A toy pump's motor stands at right angles to the shaft it must turn, and this part takes the drive and makes a 7 mm stroke from it. Depths run along the gear's axis from the motor's axis, which crosses it. The pinion has 8 teeth of module 0.6, tip diameter 6.3 mm, and lies 10 to 16.3 mm out from the gear's axis. Reduction is 6 to 1. The slider has a crosswise window 20 mm long and 12.4 mm high between depths 6.9 and 9.1 mm; its legs stand 16.2 mm either side of the axis. The shaft is 2 mm steel with a 2.2 mm knurl; bearing bosses end at depths 4.7 and 10.65 mm, and the first has a well 5.1 mm across and over 7 mm deep, which takes the hub's end. It runs at 1,100 rpm with grease, stalls at 14.8 mN·m, and pushes with 3 N, or 50 N when someone leans on the toy. 100,000 a year.

Gear and cam are one PA6 moulding, so their torque never crosses a joint. PA6 is tough and runs well on greased plastic.

Six to one on an 8-tooth pinion means 48 teeth. They stand on the face between 14 and 15.7 mm radius, and the rim ends at 15.8 mm, 0.4 mm inside the slider's legs. At stall a tooth carries about 1 N. The teeth grow taller outward, following the pinion's mesh.

On the other side sits the cam, 12 mm across and 3.5 mm off centre for the 7 mm stroke, with 0.4 mm of play in the window. It is a ring with a wall of about 1.6 mm, close to the 1.5 mm web, so it cools evenly and stays round. A chamfer on its end helps the window over it.

The hub is 7 mm long to keep the gear square on the shaft, and its bore is 1.98 mm so that the knurl bites.

The part in CadQuery (millimetres):

```python
"""Crown gear."""

import math
import cadquery as cq

LEAD_IN = 0.4
SHAFT_GRIP = 0.02  # the bore's grip on the plain shaft; the shaft's straight knurl of 2.2 bites 0.2 more
MOTOR_Y = 0.5
SHAFT_D = 2
MODULE, PINION_TEETH, CROWN_TEETH, SHIFT, BACKLASH = 0.6, 8, 48, 0.3, 0.12
PRESSURE_ANGLE = math.radians(20)
RATIO = CROWN_TEETH / PINION_TEETH
GEAR_R = 15.8
CROWN_R = (14, 15.7)
CROWN_TIP, CROWN_ROOT = (2.1, 1.95), 3.35  # from the motor's axis; the teeth are taller at their outer end
GEAR_WEB_Y, GEAR_HUB_Y, GEAR_HUB_D = (5.5, 7), (4.1, 11.1), 4.6
STROKE = 7
THROW, CAM_D, CAM_TOP = STROKE / 2, 12, 10.8


def involute(angle):
    return math.tan(angle) - angle


PINION_BASE_R = MODULE * PINION_TEETH / 2 * math.cos(PRESSURE_ANGLE)
PINION_HALF_TOOTH = (math.pi / 2 + 2 * SHIFT * math.tan(PRESSURE_ANGLE) - 0.05) / PINION_TEETH + involute(PRESSURE_ANGLE)  # on the base circle


def crown_section(r, tip):
    """A crown tooth at radius r: the rack that runs with the pinion there, less the backlash."""
    pitch_r = r / RATIO
    angle = math.acos(PINION_BASE_R / pitch_r)
    thick = 2 * math.pi * r / CROWN_TEETH - 2 * pitch_r * (PINION_HALF_TOOTH - involute(angle)) - BACKLASH
    half = [(thick / 2 + (h - pitch_r) * math.tan(angle), MOTOR_Y + h) for h in (tip, CROWN_ROOT + 0.02)]
    return [half[0], half[1], (-half[1][0], half[1][1]), (-half[0][0], half[0][1])]


def make_crown_gear():
    """Its axis is z, and the motor's axis crosses it at z = MOTOR_Y, so z is the depth plus 0.5; the cam lies toward -y"""
    ring = MOTOR_Y + CROWN_ROOT
    tooth = (
        cq.Workplane("YZ", origin=(CROWN_R[0], 0, 0))
        .polyline(crown_section(CROWN_R[0], CROWN_TIP[0])).close()
        .workplane(offset=CROWN_R[1] - CROWN_R[0])
        .polyline(crown_section(CROWN_R[1], CROWN_TIP[1])).close()
        .loft(ruled=True)
    )
    teeth = (
        cq.Workplane("XY")
        .polarArray(0, 180 / CROWN_TEETH, 360, CROWN_TEETH)
        .eachpoint(lambda loc: tooth.val().moved(loc))
    )
    gear = (
        cq.Workplane("XZ")
        .polyline([(0, GEAR_HUB_Y[0]), (GEAR_HUB_D / 2, GEAR_HUB_Y[0]), (GEAR_HUB_D / 2 + 0.05, GEAR_WEB_Y[0]), (CROWN_R[0] - 0.15, GEAR_WEB_Y[0]), (CROWN_R[0] - 0.1, ring),
                   (GEAR_R, ring), (GEAR_R - 0.05, GEAR_WEB_Y[1]), (GEAR_HUB_D / 2 + 0.05, GEAR_WEB_Y[1]), (GEAR_HUB_D / 2, GEAR_HUB_Y[1]), (0, GEAR_HUB_Y[1])])
        .close()
        .revolve(360, (0, 0, 0), (0, 1, 0))
        .union(teeth)
    )

    cam_base, cam_height = cq.Vector(0, -THROW, GEAR_WEB_Y[1]), CAM_TOP - GEAR_WEB_Y[1]
    cam = (
        cq.Workplane(obj=cq.Solid.makeCone(CAM_D / 2 + 0.02, CAM_D / 2 - 0.02, cam_height, cam_base))
        .edges(">Z").chamfer(2 * LEAD_IN)
        .cut(cq.Workplane(obj=cq.Solid.makeCone(CAM_D / 2 - 1.65, CAM_D / 2 - 1.6, cam_height, cam_base)))
    )
    bore = cq.Workplane("XY").circle((SHAFT_D - SHAFT_GRIP) / 2).extrude(15, both=True)
    return (
        gear.union(cam)
        .cut(bore)
        .faces(">Z").edges(cq.selectors.RadiusNthSelector(0)).chamfer(0.3)
    )


result = make_crown_gear()
```
